In a three-pole switch one insulating slide moves all three contact bridges. A rotating cam drives it 4.5 mm rearward to close. Sizes in mm from the shaft axis; depths from the door's outer face, at off.

- Cam: two lips, 6 thick, at radius 12.3 to 15.8, left and right. Their rear faces stand at depth 16.8; their tracks are cut for round followers of 5 diameter.
- Bridges at 15 pitch: 19.4 x 8 x 1.5, waist 6.4 wide and 6.8 long, front face at 34. Each must yield 1 against a spring of 5 outside diameter, 6.6 long before it yields and pressing with 15 N after.
- Return springs in the outer poles: 4 outside, ending at depth 59, round 2.7 pins that reach forward to 44.
- Guides: pole chambers 12 wide, narrowing to 11.7; behind depth 40.2, wells 6.9 high, narrowing to 6.6.
- If a contact welds, the cam pulls forward with about 230 N, perhaps all on one side, and 280 N if the switch runs stiff.
- Arcs burn beside it.
- 200,000 a year.

Arcs and close sliding fits suggest PBT-GF30 V0, which takes up little moisture and so keeps its size. It is moulded, parted through the middle of its thickness, with one slide for the spring bores.

A bar 4.2 mm deep and 6.4 mm thick joins three frames. Each window is 8.4 mm wide in front and 6.8 behind: the bridge enters at the wide end, and its 6.4 mm waist drops into the narrow one and is keyed. A pip centres each contact spring. Tubes behind the frames run in the wells, and the outer two house the return springs.

Two arms reach forward past the cam, each with two 5 mm pins set 11.3 mm apart. That leaves 0.3 mm of play on the 6 mm lip, so the cam drives both ways. The arms are 4.5 x 10 mm, with braces beside the outer windows, for the pull on a weld. Sharp front corners in those windows would see an estimated 117 MPa at 230 N, of 125 allowed. At 280 N that becomes 142, which is 14% too much: the carrier could break on a weld in a stiff switch and leave a pole closed with the handle at off. So the front corners of all three windows have a radius of 1.5 mm, which clears the spring and the bridge.

Of the 142 MPa, 16 is plain pull in the two window walls of 1.4 x 6.4 mm. The other 126 is bending, which fades toward the sill 8.1 mm behind the bar. The radius moves the weakest section 1.5 mm that way and so takes off about 18%: 16 + 126 x 0.82 = 119 MPa. The softer notch is a gain on top. As this estimate leaves only 5%, this corner must be tested first, at 280 N.

The part in CadQuery (millimetres):

```python
"""Contact carrier."""

import cadquery as cq

DRAFT = 0.5
TRACK_T = 6
TRACK_OFF = 16.8
PITCH = 15
POLES = (-PITCH, 0, PITCH)
ROOM_END = 59
STRIP_FACE = 41
TIP_H = 1
GAP, WIPE = 3.5, 1
BRIDGE_T = 1.5
BRIDGE_W = 8
WAIST_W = 6.4
PIP_D = 3.2
BRIDGE_BACK = STRIP_FACE - 2 * TIP_H - GAP
BRIDGE_FACE = BRIDGE_BACK - BRIDGE_T
CARRIER_T, BAR_FACE, BAR_BACK, FRAME_W, SILL, TUBE_W, TUBE_END = 6.4, 23.2, 27.4, 11.2, 2, 6.8, 49
ARM_IN, ARM_OUT, ARM_W, PIN_D, PIN_IN, JAW_PLAY = 16.1, PITCH + FRAME_W / 2, 10, 5, 12.6, 0.3
JAW = PIN_D + TRACK_T + JAW_PLAY
BRACE_T, BRACE_END = 1.2, 35
WINDOW_R = 1.5  # in the windows' front corners, for the pull on a weld

RETURN_SPRING = (0.4, 4, 10, 25, ROOM_END - BRIDGE_BACK - SILL)
LOW = (True, False)

sill_end, rear_pin = BRIDGE_BACK + SILL, TRACK_OFF + PIN_D / 2
carrier = (
    cq.Workplane("XZ", origin=(0, 0, BAR_FACE))
    .rect(2 * PITCH, BAR_BACK - BAR_FACE, centered=LOW)
    .extrude(CARRIER_T / 2, taper=DRAFT)
    .rarray(PITCH, 1, 3, 1)
    .rect(FRAME_W, sill_end - BAR_FACE, centered=LOW)
    .extrude(CARRIER_T / 2, taper=DRAFT)
    .rarray(PITCH, 1, 3, 1)
    .rect(TUBE_W, TUBE_END - BAR_FACE, centered=LOW)
    .extrude(CARRIER_T / 2, taper=DRAFT)
)

# the arms bear the hand's force against a welded contact
front = rear_pin - JAW - PIN_D / 2 - 0.3
arms = (
    cq.Workplane("XZ", origin=(0, 0, front))
    .rarray(ARM_IN + ARM_OUT, 1, 2, 1)
    .rect(ARM_OUT - ARM_IN, BAR_BACK - 0.5 - front, centered=LOW)
    .extrude(ARM_W / 2, taper=DRAFT)
)
# and run on as braces beside the outer windows
braces = (
    cq.Workplane("XZ", origin=(0, 0, BAR_FACE))
    .rarray(2 * ARM_OUT - BRACE_T, 1, 2, 1)
    .rect(BRACE_T, BRACE_END - BAR_FACE, centered=LOW)
    .extrude(ARM_W / 2, taper=DRAFT)
)
carrier = carrier.union(arms).union(braces).mirror("XZ", union=True)

# a bridge enters at the wide end and its waist drops into the narrow one
wide, narrow, step = BRIDGE_W / 2 + 0.2, WAIST_W / 2 + 0.2, BRIDGE_FACE - WIPE - 1.2
window_start = BAR_BACK - 0.03
wide_middle = (window_start + step) / 2  # the narrow end starts here, clear of the rounded corners
windows = (
    cq.Workplane("XZ", origin=(0, CARRIER_T / 2, wide_middle))
    .sketch()
    .rarray(PITCH, 1, 3, 1)
    .rect(2 * wide, step - window_start)
    .reset()
    .vertices("<Y")
    .fillet(WINDOW_R)
    .finalize()
    .extrude(CARRIER_T / 2, taper=DRAFT)
    .rarray(PITCH, 1, 3, 1)
    .rect(2 * narrow, BRIDGE_BACK + 0.03 - wide_middle, centered=LOW)
    .extrude(CARRIER_T / 2, taper=DRAFT)
)
carrier = carrier.cut(windows).cut(windows.mirror("XZ"))

for side in (1, -1):  # two pins in each jaw
    pins = (
        cq.Workplane("YZ", origin=(side * (PIN_IN + ARM_IN + 1) / 2, 0, 0))
        .pushPoints([(0, rear_pin), (0, rear_pin - JAW)])
        .circle(PIN_D / 2)
        .extrude((ARM_IN + 1 - PIN_IN) / 2, both=True)
    )
    carrier = carrier.union(pins)

for x in POLES:
    pip = cq.Solid.makeCone(
        PIP_D / 2 + 0.15, PIP_D / 2 - 0.2, 2, pnt=cq.Vector(x, 0, BAR_BACK - 0.5)
    )
    spring_hole = cq.Solid.makeCone(
        RETURN_SPRING[1] / 2 + 0.15,
        RETURN_SPRING[1] / 2 + 0.27,
        TUBE_END - sill_end,
        pnt=cq.Vector(x, 0, sill_end),
    )
    carrier = carrier.union(cq.Workplane(obj=pip)).cut(cq.Workplane(obj=spring_hole))

result = carrier
```
